Inside a ball-shaped toy hub, a 12 × 10 mm gearmotor reaches from its face at z = 9 back to z = −15 (z from the hub's centre toward the output) and needs a carrier that takes 0.2 N m of reaction. Its face offers a 4 mm bush, 0.7 mm high, and two M1.6 threads at x = ±4.5. The carrier is clamped at x, y = ±8 between 4.2 mm bosses ending at z = 11.7, or 8.7 at (−8, 8), and rear seats at z = 3, in the ends of 6 mm screw wells, with 2 mm screws passing through. It also supports the output's 8.4 mm hub, which ends at z = 11.9, against 13 N across and 30 N inward; backs a rubber cap at z = 15 round that hub and another at x = −13.5; and stows the slack of five 0.6 mm leads over and under the motor. 20,000 are made yearly.

Motor and output bearing have to share a centre line, so one ABS injection moulding holds both. A 4.1 mm pilot takes the gearbox's bush. The hub runs in an 8.6 mm bore, and a ledge at z = 11.7 takes the inward push.

The base is a plate 22.2 mm square and 1.2 mm thick on the gearbox's face. Two screws 9 mm apart hold the motor, with about 22 N on each at 0.2 N m. Four spacer tubes carry the clamping force past the motor. Spread over them at 11.3 mm radius, the reaction is about 4.4 N each. One tube's cup is 3 mm deeper to match the longer boss, so the part seats only one way.

Ducts 7.2 mm wide over and under the motor take the leads' slack, and their side walls run on to z = −16.5 to keep leads away from the screw wells. Four ribs back the front cap, and a fin backs the side one. All of it draws along z.

The model, in CadQuery:

```python
"""Cradle. Carries the gearmotor, the inner bearing of the output's hub and the leads, and is clamped between the shells"""

from math import radians, tan
import cadquery as cq

PITCH = 8
PIN_ROOM = 8
RIB = 1
DRAFT = 0.5
FIT = 0.1
LOOSE = 0.2
SMALL_LEAD_IN = 0.2
FACE = 20
BOSS_D = 4.2
BOSS_END = 11.7
SCREW_SPAN = 2 * PITCH  # between the four screws that clamp the cradle
KEY_BOSS_AT, KEY_BOSS_END = (-SCREW_SPAN / 2, SCREW_SPAN / 2), 8.7  # one longer boss clocks the cradle
SCREW_HOLE_D = 2.3
SPACER_END = 3  # height at which the rear seats meet the spacer tubes
PAD_H = 2.4
HUB_D = 8.4
HUB_END = 11.9
CRADLE_NOSE_D, CRADLE_NOSE, CRADLE_WALL, CRADLE_PLATE, POCKET_DEPTH = 11, 15, 1.2, 22.2, 5
CUP_D, CUP_DEPTH, CAP_RIB_L = 6.2, 1.2, 5
THRUST_BORE, PILOT_PLAY, HEAD_ROOM_D, MOUNT_HOLE_D = 6, 0.05, 3.5, 1.8
DUCT_W, DUCT_SPAN, DUCT_WALL, DUCT_FLOOR_END, DUCT_MOUTH = 7.2, (6.2, 9), 0.9, 1, 11  # ducts for the leads' slack, over and under the motor
GUARD_END, GUARD_REACH, FIN_END, POCKET_LEAD = 16.5, 9.2, 11.5, 0.5  # walls between leads and screw wells; fin behind the side cap
CAP_WALL = 0.9
SIDE_CAP_END = FACE + PAD_H - PIN_ROOM - CAP_WALL
GEAR_FACE = 9
MOTOR_W = 12
MOTOR_H = 10
BUSH_D = 4
MOUNT_SPAN = 9


def level(z):
    return cq.Workplane("XY", origin=(0, 0, z))


def rim(edge, z, radius):
    """Whether an edge is a circle of this radius at height z."""
    return edge.geomType() == "CIRCLE" and abs(edge.Center().z - z) < 1e-3 and abs(edge.radius() - radius) < 0.06


def post(d, start, end):
    """A drafted round post or core pin, d across at its free end at height start, and wider toward its root at end."""
    root = d / 2 + abs(end - start) * tan(radians(DRAFT))
    cone = cq.Solid.makeCone(d / 2, root, abs(end - start), cq.Vector(0, 0, start), cq.Vector(0, 0, end - start))
    return cq.Workplane(obj=cone)


def blade(width, height, start, end):
    """A drafted rectangular rib or core, width x height at its free end at height start, and larger toward its root at end."""
    more = 2 * abs(end - start) * tan(radians(DRAFT))
    root = cq.Plane((0, 0, end), (1, 0, 0), (0, 0, start - end))
    return cq.Workplane(root).rect(width + more, height + more).extrude(abs(end - start), taper=DRAFT)


def boss_ends():
    """Place of each screw boss, and the height at which it meets the cradle."""
    places = [(x * SCREW_SPAN / 2, y * SCREW_SPAN / 2) for x in (-1, 1) for y in (-1, 1)]
    return [(at, KEY_BOSS_END if at == KEY_BOSS_AT else BOSS_END) for at in places]


front, cup_rim, ledge = GEAR_FACE + CRADLE_WALL, BOSS_END + CUP_DEPTH, HUB_END - LOOSE
outer_w, duct_h, duct_y = DUCT_W + 2 * DUCT_WALL, DUCT_SPAN[1] - DUCT_SPAN[0], sum(DUCT_SPAN) / 2
side, play = MOTOR_W / 2, FIT + (GEAR_FACE + GUARD_END) * tan(radians(DRAFT))
mounts = [(-MOUNT_SPAN / 2, 0), (MOUNT_SPAN / 2, 0)]

cradle = level(GEAR_FACE).rect(CRADLE_PLATE, CRADLE_PLATE).extrude(CRADLE_WALL).edges("|Z").fillet(BOSS_D / 2)

# Pocket walls, two ducts, a channel toward the plugs, and a fin that backs the side cap
cradle = (
    cradle
    .union(blade(MOTOR_W + 2 * CRADLE_WALL, MOTOR_H + 2 * CRADLE_WALL, GEAR_FACE - POCKET_DEPTH, GEAR_FACE))
    .union(blade(outer_w, 2 * (DUCT_SPAN[1] + DUCT_WALL), -GUARD_END, GEAR_FACE))
    .union(blade(GUARD_REACH - side, outer_w, -GUARD_END, GEAR_FACE).translate(((side + GUARD_REACH) / 2, 0, 0)))
    .union(blade(play + RIB, DUCT_W, -FIN_END, GEAR_FACE).translate((-side - (play + RIB) / 2, 0, 0)))
    .union(
        blade(SIDE_CAP_END - 2 * LOOSE - side, RIB, -FIN_END, front)
        .translate((-(side + SIDE_CAP_END - 2 * LOOSE) / 2, 0, 0))
    )
)

# Their cores, from the rear
cradle = cradle.cut(
    level(-GUARD_END)
    .rect(MOTOR_W + 2 * play, MOTOR_H + 2 * play)
    .pushPoints([(0, -duct_y), (0, duct_y)])
    .rect(DUCT_W, duct_h)
    .pushPoints([(side + play + DUCT_WALL + PITCH / 2, 0)])
    .rect(PITCH, DUCT_W)
    .extrude(GEAR_FACE + GUARD_END, taper=DRAFT)
)

# The ducts' floors cover the open gears; further back the motor's flats are their floors
cradle = cradle.cut(level(-GUARD_END).rect(DUCT_W, 2 * duct_y).extrude(GUARD_END - DUCT_FLOOR_END, taper=DRAFT))

# Behind the ducts' mouths only the side walls go on; they keep the leads from the screw wells
cradle = (
    cradle
    .cut(level(-GUARD_END).rect(DUCT_W, CRADLE_PLATE).extrude(GUARD_END - DUCT_MOUTH, taper=DRAFT))
    .cut(
        level(-GUARD_END)
        .center(CRADLE_PLATE / 2, 0)
        .rect(CRADLE_PLATE, DUCT_W)
        .extrude(GUARD_END - DUCT_MOUTH, taper=DRAFT)
    )
    .cut(
        level(-GUARD_END)
        .rect(MOTOR_W + 2 * (play + POCKET_LEAD), MOTOR_H + 2 * (play + POCKET_LEAD))
        .extrude(2 * POCKET_LEAD, taper=45)
    )
)

# Four spacer tubes, each with a cup for a boss of the front shell
for (x, y), end in boss_ends():
    cradle = cradle.union(post(BOSS_D, SPACER_END, GEAR_FACE).translate((x, y, 0)))
    cradle = cradle.union(post(CUP_D, cup_rim, front).translate((x, y, 0)))
    if end < front:
        cradle = cradle.union(post(CUP_D, end - CRADLE_WALL, front).translate((x, y, 0)))
    cradle = cradle.cut(post(BOSS_D + 2 * FIT, end, cup_rim).translate((x, y, 0)))
    cradle = cradle.cut(post(SCREW_HOLE_D, end, SPACER_END).translate((x, y, 0)))

# Nose round the bearing and the two screw heads, and four ribs that back the front cap
head_wall = post(HEAD_ROOM_D + 2 * RIB, CRADLE_NOSE, front).val()
cap_rib = blade(CAP_RIB_L, CRADLE_WALL, CRADLE_NOSE, front).val()
cradle = (
    cradle
    .union(post(CRADLE_NOSE_D, CRADLE_NOSE, front))
    .union(cq.Workplane("XY").pushPoints(mounts).eachpoint(lambda loc: head_wall.moved(loc)))
    .union(cq.Workplane("XY").polarArray(PITCH, 0, 360, 4).eachpoint(lambda loc: cap_rib.moved(loc)))
)

# Inner bearing of the output's hub, and the ledge that stops it when an axle is pushed in
cradle = cradle.cut(post(HUB_D + 2 * FIT, ledge, CRADLE_NOSE)).cut(post(THRUST_BORE, front, ledge))
mouths = [(SPACER_END, BOSS_D / 2), (cup_rim, BOSS_D / 2 + FIT), (CRADLE_NOSE, HUB_D / 2 + FIT)]
cradle = cradle.edges().filter(lambda e: any(rim(e, z, r) for z, r in mouths)).chamfer(SMALL_LEAD_IN)

# Pilot for the gearbox's bush, and its two screw holes
cradle = cradle.cut(
    level(GEAR_FACE)
    .circle(BUSH_D / 2 + PILOT_PLAY)
    .pushPoints(mounts)
    .circle(MOUNT_HOLE_D / 2)
    .extrude(CRADLE_WALL)
)
for x, y in mounts:
    cradle = cradle.cut(post(HEAD_ROOM_D, front, CRADLE_NOSE).translate((x, y, 0)))
cradle = (
    cradle.edges()
    .filter(lambda e: rim(e, GEAR_FACE, BUSH_D / 2 + PILOT_PLAY) and e.IsClosed())
    .chamfer(SMALL_LEAD_IN)
)

result = cradle
```
